On the charging dock of a robotic mower, this piece holds the charging tongue at the right height and shelters the circuit board. Measure from the floor under the docked mower's rear axle, y rearward. It stands on a plate at z 8 mm, held from below by 3.9 mm screws at x ±104, y -508 and -461. The tongue sits at z 113, with screws at x ±8, y -456 and -470. The board, 130 mm wide and reaching from y -504 to -454, lies at z 92, with screws at (±32, -474) and (±58, -460). Wire terminals stand at (±78, -465), a lamp at (-44, -462). The tongue's two leads, 2 mm thick, come down at (±18, -455.5). The supply's lead comes in along the plate at x 0, from the side away from the mower, in a grommet 10.5 mm wide and high. A hood screws on from each side at y -484, z 25; inside, it is 220 mm wide at the foot and 200 mm at z 224. Rearward of y -440, stay below z 54, under the mower's nose. The tongue must bear a push of 140 N from the mower. It stands outdoors; 20,000 a year.

The tower needs a roof for the board and a stiff stand for the tongue, and one hollow moulding open at the bottom does both. ASA bears sun and rain.

A shelf at z 113 carries the tongue. The board hangs upside down beneath it on four bosses, so the shelf shelters the half toward the mower from above. On the side away from the mower the body rises to z 224, where it is closed, and so covers the other half; toward the mower a low foot reaches under its nose.

The 140 N push acts about 112 mm above the plate, 15.7 N m. Tipping about the edge at y -521, each screw of the pair at y -461 takes about 125 N. The screw bosses are 18 mm high, stand outside the side walls and are tied to them by webs.

Walls are 2.8 mm with 1.5° of draft, and their corners are rounded. The two side bosses for the hood point sideways, so each needs a slide. An arched notch in the wall away from the mower lets the supply's lead in.

CAD program (build123d, mm):

```python
"""Dock tower."""

import math
from functools import cache
from build123d import *

def tan(degrees):
    return math.tan(math.radians(degrees))


def pair(*points):
    """Each point and its twin on the other side."""
    return [(side * p[0], *p[1:]) for p in points for side in (1, -1)]


def whole(half):
    """An outline from the corners of its left half, given from front to rear."""
    return list(half) + [(-c[0], *c[1:]) for c in half[::-1] if c[0]]


SHUT_OFF = 3  # least lean of an edge along which the halves of a mould shut on each other
WALL = 2.8
DRAFT = 1.5
CORNER_R = WALL / 2  # inside, where walls meet; outside one wall more
BIG_PILOT, BIG_CLEAR, BIG_BOSS = 3.1, 4.3, 8.5  # for 3.9 thread-forming screws
SMALL_PILOT = 2.3
SMALL_BOSS = 6.4
BOARD_T = 1.6
LUG_REACH = 9.5
LUG_HOLE = 4.2
CONTACT_X = 18
GLUE_GAP = 0.05
DECK_Z = 8
HOOD_SCREW, WIRE_NOTCH_X, WIRE_NOTCH_W = (-484, 25), 58, 5
WIRE_CHANNEL = [(102, -517), (180, -500), (262, -475)]
CHANNEL_W = 3
GRIP_D = 10.5
TOWER_HALF, SHELF_Z, TOWER_SCREWS = 98, 113, pair((104, -508), (104, -461))
TERMINALS = pair((78, -465))  # for the two ends of the boundary wire
TONGUE_SCREWS = pair((8, -456), (8, -470))
LEAF_SCREW_Y = -446
LEAF_WIRE_Y = LEAF_SCREW_Y - LUG_REACH
DOCK_BOARD_Z = 92
DOCK_BOARD_SCREWS = pair((32, -474), (58, -460))
DOCK_LAMP = (-44, -462)
LIGHT_PIPE_D = 5
CUT = Mode.SUBTRACT
FRONT = Plane(origin=(0, 0, 0), x_dir=(1, 0, 0), z_dir=(0, -1, 0))  # sketches in (x, z); heights count forward


def inset(corners, by):
    """The corners (x, y, radius) of an anticlockwise outline, moved inward."""
    out = []
    for before, here, after in zip(corners[-1:] + corners[:-1], corners, corners[1:] + corners[:1]):
        a, b = (Vector(*here[:2]) - Vector(*before[:2])).normalized(), (Vector(*after[:2]) - Vector(*here[:2])).normalized()
        spot = Vector(*here[:2]) + Vector(-a.Y - b.Y, a.X + b.X) * (by / (1 + a.dot(b)))
        radius = here[2] if len(here) > 2 else 0
        out.append((spot.X, spot.Y, radius and max(radius - math.copysign(1, a.cross(b).Z) * by, 0.4)))
    return out


def outline(corners, plane=Plane.XY):
    """A closed wire through corners (x, y) or (x, y, radius)."""
    ends, edges = [], []
    for before, here, after in zip(corners[-1:] + corners[:-1], corners, corners[1:] + corners[:1]):
        at, radius = Vector(*here[:2]), here[2] if len(here) > 2 else 0
        a, b = (Vector(*before[:2]) - at).normalized(), (Vector(*after[:2]) - at).normalized()
        half = math.acos(max(a.dot(b), -1)) / 2
        run = radius / math.tan(half)
        ends.append((at + a * run, radius and at + (a + b).normalized() * (radius / math.sin(half) - radius), at + b * run))
    for (start, crown, end), following in zip(ends, ends[1:] + ends[:1]):
        if isinstance(crown, Vector):
            edges.append(Edge.make_three_point_arc(start, crown, end))
        edges.append(Edge.make_line(end, following[0]))
    return plane.from_local_coords(Wire(edges))


def block(corners, z0, z1, draft=0.0, plane=Plane.XY):
    """An outline drawn at z0 and extruded to z1, narrowing by the draft."""
    if not draft:
        return Solid.extrude(Face(outline(corners, plane.offset(z0))), plane.z_dir * (z1 - z0))
    return Solid.make_loft([outline(corners, plane.offset(z0)), outline(inset(corners, abs(z1 - z0) * tan(draft)), plane.offset(z1))], ruled=True)


def peg(d, z0, z1, draft=0.0, at=(0, 0), plane=Plane.XY):
    """A round of diameter d at z1 that widens toward z0 by the draft."""
    foot = Plane(plane.from_local_coords((*at[:2], z0)), x_dir=plane.x_dir, z_dir=plane.z_dir * math.copysign(1, z1 - z0))
    high = abs(z1 - z0)
    return Solid.make_cone(d / 2 + high * tan(draft), d / 2, high, foot) if draft else Solid.make_cylinder(d / 2, high, foot)


def pegs(places, *sizes, **named):
    return [peg(*sizes, at=at, **named) for at in places]


def pilots(places, d, mouth, floor, plane=Plane.XY):
    """Cored holes for thread-forming screws; they have their size at half their depth."""
    return pegs(places, d - abs(floor - mouth) * tan(0.6), mouth, floor, 0.6, plane=plane)


def across(corners, half_width, x=0):
    """A side view of corners (y, z), extruded across the mower."""
    return block(corners, x - half_width, x + half_width, plane=Plane.YZ)


def web(start, end, thick, z0, z1, draft=0.6):
    """A rib between two points, standing on z0."""
    a, b = Vector(*tuple(start)[:2]), Vector(*tuple(end)[:2])
    side = Vector(a.Y - b.Y, b.X - a.X).normalized() * (thick / 2)
    return block([(p.X, p.Y) for p in (a - side, b - side, b + side, a + side)], z0, z1, draft)


def both(shape):
    return [shape, shape.mirror(Plane.YZ)]


def creases(shape, edges=None):
    """The edges of a shape, or those among the given ones, at which its faces meet at an angle."""
    normals = {}
    for face in shape.faces():
        for edge in face.edges():
            if edges is None or edge in edges:
                normals.setdefault(edge, []).append(face.normal_at(edge @ 0.5))
    return ShapeList(edge for edge, ways in normals.items() if ways[0].get_angle(ways[-1]) > 20)


def rounded(shape, radius, open_side):
    """A room or its skin with all corners rounded, except round the side that looks this way."""
    mouth = shape.faces().sort_by(Axis((0, 0, 0), open_side))[-1].edges()
    return shape.fillet(radius, [edge for edge in creases(shape) if edge not in mouth])


def arch(wide, high, x=0):
    """A round-topped opening that stands on the plate."""
    return [(x + cx, cz, *r) for cx, cz, *r in whole([(wide / 2 + (high + 1) * tan(SHUT_OFF), DECK_Z - 1), (wide / 2, DECK_Z + high, wide / 2 - 0.3)])]


def lead_notches():
    """For the supply's lead; the others, in the hood alone, take the ends of the garden's boundary wire."""
    side = block(arch(CHANNEL_W + 1, CHANNEL_W + 1, WIRE_CHANNEL[0][1] + 2), 106, 120, plane=Plane.YZ)
    return [*[block(arch(wide, wide, x), 500, 545, plane=FRONT) for x, wide in ((0, GRIP_D), *pair((WIRE_NOTCH_X, WIRE_NOTCH_W)))], *both(side)]


def hood_screw_way(d, side, start):
    return peg(d, side * start, side * 170, at=HOOD_SCREW, plane=Plane.YZ)


HOOD_PAD_X = 109.5


def tower_body(wall):
    side = [(-521, DECK_Z - 10), (-411, DECK_Z - 10), (-419, 33, 5), (-446, 37, CORNER_R), (-448, SHELF_Z, 5), (-480, SHELF_Z, CORNER_R), (-484, 224, 5), (-506.5, 224, 5)]
    plan = whole([(TOWER_HALF, -540), (TOWER_HALF, -444, 8), (68, -408)])
    return rounded(block(inset(plan, wall), DECK_Z, 230, DRAFT) & across(inset(side, wall), 150), CORNER_R + WALL - wall, (0, 0, -1))


@cache
def make_dock_tower():
    under = SHELF_Z - WALL
    with BuildPart() as tower:
        add(tower_body(0))
        add(both(peg(BIG_BOSS, TOWER_HALF - 2, HOOD_PAD_X, 1, HOOD_SCREW, Plane.YZ)))
        add([*pegs(TOWER_SCREWS, BIG_BOSS - 0.7, DECK_Z, DECK_Z + 18, 1), *[web((x * 0.92, y), (x, y), 2.4, DECK_Z, DECK_Z + 17) for x, y in TOWER_SCREWS]])
        add(tower_body(WALL), mode=CUT)
        add(pegs(DOCK_BOARD_SCREWS, SMALL_BOSS, under + 1, DOCK_BOARD_Z + BOARD_T, 1))
        add([Pos(*at) * terminal_way(0, under, SHELF_Z) for at in TERMINALS], mode=CUT)
        add([lead_notches()[0], *pilots(TOWER_SCREWS, BIG_PILOT, DECK_Z, DECK_Z + 15.5), *pilots(DOCK_BOARD_SCREWS, SMALL_PILOT, DOCK_BOARD_Z, DOCK_BOARD_Z + 13), *pegs(TONGUE_SCREWS, BIG_CLEAR, under, SHELF_Z),
             *pegs(pair((CONTACT_X, LEAF_WIRE_Y)), LUG_HOLE, under, SHELF_Z), peg(LIGHT_PIPE_D + 2 * GLUE_GAP, under, SHELF_Z, at=DOCK_LAMP), *[hood_screw_way(BIG_PILOT, side, TOWER_HALF - 2.2) for side in (1, -1)]], mode=CUT)
    return tower.part


def terminal_way(grow, z0, z1):
    """The terminal's spigot: a round of 8 with two flats 6.5 apart."""
    return peg(8 + grow, z0, z1) & web((0, -5), (0, 5), 6.5 + grow, z0, z1, 0)


result = make_dock_tower()
```
